The granite table of a measuring machine needs threads for clamping work. Stone cannot hold a thread, so a separate piece is set into it at each of 40 places. With 60 machines that makes 2400 a year.

Users screw M8 studs and clamps in, up to 20 mm deep, and tighten them by feel; count on 10 kN of pull. Careless users also twist hard when a stud sticks. Nothing may stand above the stone, because work is slid across it and the surface is wiped with cleaner every day. The stone supplier drills the holes to suit the piece, up to 25 mm wide and 60 deep.

At 2400 a year the piece should come off a lathe complete, in one chucking from bar. So it is a plain round plug, 18 mm in diameter and 40 long, with an M8 thread 20 deep. 303 stainless turns and taps well and does not rust under daily cleaning.

It is potted in with resin, which carries the load. The side has π x 18 x 40 = 2260 mm², so 10 kN means 4.4 MPa of shear. Two grooves, 2 wide and 1 deep, let the resin key in, so the pull does not depend on adhesion alone. Against twist the bond on the round side has to hold.

The upper groove lies beside the thread. There 16 mm of metal round an 8 mm hole leaves 151 mm², and 10 kN gives 66 MPa.

The top edge has a 0.5 mm chamfer. The closed lower end keeps resin out of the thread.

The model, in FreeCAD:

```python
"""Table insert."""

import FreeCAD as App
import Part
from FreeCAD import Vector

INSERT_D = 18
INSERT_L = 40
Z = Vector(0, 0, 1)


def pilot(d, pitch, depth):
    """Diameter and depth of the drilled hole under a thread."""
    return d - pitch, depth + 3 * pitch


def drill(d, depth):
    return Part.makeCylinder(d / 2, depth + 0.1, Vector(0, 0, -depth), Z)


INSERT_HOLE, INSERT_GROOVES = (8, 1.25, 20), (-14, -28)  # M8 x 1.25 clamping thread

profile = Part.makePolygon([
    Vector(0, 0, -INSERT_L),
    Vector(INSERT_D / 2, 0, -INSERT_L),
    Vector(INSERT_D / 2, 0, -0.5),
    Vector(INSERT_D / 2 - 0.5, 0, 0),
    Vector(0, 0, 0),
    Vector(0, 0, -INSERT_L),
])
part = Part.Face(profile).revolve(Vector(0, 0, 0), Z, 360)

for z in INSERT_GROOVES:  # keys for the potting resin
    outer = Part.makeCylinder(INSERT_D / 2 + 1, 2, Vector(0, 0, z))
    inner = Part.makeCylinder(INSERT_D / 2 - 1, 2, Vector(0, 0, z))
    part = part.cut(outer.cut(inner))

d, pitch, depth = INSERT_HOLE
part = part.cut(drill(d, depth))
part = part.cut(drill(*pilot(d, pitch, depth)))

result = part
Part.show(result)
```
